An enclosed laboratory machine needs its left outer wall, with a view of the work deck. 150 are needed a year.

Heights are from the floor; depths are from the cabinet's middle, front negative.

- The wall closes the end of a wrapped cabinet skin that runs from -345 to 345 and from 72 to 885 high. The skin turns all four corners at 45 mm radius.
- At the front, a light groove 20 mm deep runs out through this wall, from 651 to 690 high. The skin enters it with radii of 15 mm below and 18 mm above.
- Frame posts stand 10 mm behind the wall, forward of -234 and rearward of 205. The deck lies at 160, the ceiling seal starts at 805.
- A 4 mm acrylic pane closes the window. It is bonded to the wall's inner face and laps 12 mm past the opening all round.
- Six frame screws pull the wall inward: at -259.6 and 230.4, at heights 250 and 570; and at -200 and 200, height 842. No screw may show outside.
- The machine runs on mains voltage. An earth wire is screwed to the wall's inner face at 304, height 160.
- Hands touch the edges; disinfectant is wiped over the faces.

The outline follows the skin, so the panel can stay flat: one laser-cut blank of DC01, with no bend and no tooling for 150 a year. It is painted against disinfectant.

The front edge repeats the light groove, 39 mm high and 20 mm deep, with the skin's 15 and 18 mm radii at its mouth. The groove's inner corners have 1 mm radii.

The window is 400 x 565 mm, from 225 to 790 high. Its sides at -200 and 200 stay clear of both posts, by 34 mm in front and 5 mm behind. Its top stays 15 mm below the ceiling seal. The 20 mm corner radii avoid sharp inside corners. The pane's lap reaches 7 mm past the rear post's edge, but lies in the gap before the post with 10 - 4 = 6 mm to spare. Its top edge ends 3 mm below the ceiling seal.

There are no screw holes. The six screws need threaded bosses welded to the inner face, which leaves the outside whole. A seventh boss takes the earth wire; its end and thread are kept free of paint, which would insulate the panel.

The sheet is 2.28 mm thick. The panel weighs 332,700 mm² x 2.28 mm x 7.85 g/cm³ = 6.0 kg, which one person can hold in place. Cut edges are rounded to 0.3 mm before painting.

The part in FreeCAD (millimetres):

```python
"""Left panel."""

import math
import FreeCAD as App
import Part
from FreeCAD import Vector

PANEL = 2.28


def pair(size, middle=0):
    return middle - size, middle + size


SIDE, FRONT, REAR, SKIRT, ROOF, CORNER = 472.5, -345, 345, 72, 885, 45
INSIDE = SIDE - PANEL
GROOVE_LOW = 651
GROOVE_TOP = 690
GROOVE_Y = -325
BROW_R = 18
BAND_R = 15
SIDE_WINDOW = 200
WINDOW_TOP = 790
LEFT_SILL = 225
WINDOW_R = 20


def rect(a0, a1, b0, b1, r=0):
    return [(a0, b0, r), (a1, b0, r), (a1, b1, r), (a0, b1, r)]


def outline(corners, x):
    """A face through corners (y, z) or (y, z, radius), at that x."""
    points, turns = [Vector(x, c[0], c[1]) for c in corners], []
    for k, corner in enumerate(corners):
        p, r = points[k], corner[2] if len(corner) > 2 else 0
        if not r:
            turns.append((p, None, p))
            continue
        back = (points[k - 1] - p).normalize()
        on = (points[(k + 1) % len(points)] - p).normalize()
        half = back.getAngle(on) / 2
        reach = r / math.tan(half)
        middle = p + (back + on).normalize() * (r / math.sin(half) - r)
        turns.append((p + back * reach, middle, p + on * reach))
    edges = []
    for (start, middle, end), following in zip(turns, turns[1:] + turns[:1]):
        if middle is not None:
            edges.append(Part.Arc(start, middle, end).toShape())
        if (following[0] - end).Length > 1e-6:
            edges.append(Part.LineSegment(end, following[0]).toShape())
    return Part.Face(Part.Wire(edges))


def prism(corners, low, high):
    """Extrudes an outline in y z along x from low to high."""
    return outline(corners, low).extrude(Vector(high - low, 0, 0))


def side_panel(side, corners, sill):
    faces = sorted((side * INSIDE, side * SIDE))
    panel = prism([(FRONT, SKIRT, CORNER), (REAR, SKIRT, CORNER), (REAR, ROOF, CORNER), (FRONT, ROOF, CORNER), *corners], *faces)
    window = prism(rect(*pair(SIDE_WINDOW), sill, WINDOW_TOP, WINDOW_R), *faces)
    return panel.cut(window)


def make_left_panel():
    return side_panel(-1, [(FRONT, GROOVE_TOP, BROW_R), (GROOVE_Y, GROOVE_TOP, 1), (GROOVE_Y, GROOVE_LOW, 1), (FRONT, GROOVE_LOW, BAND_R)], LEFT_SILL)


result = make_left_panel()
Part.show(result)
```
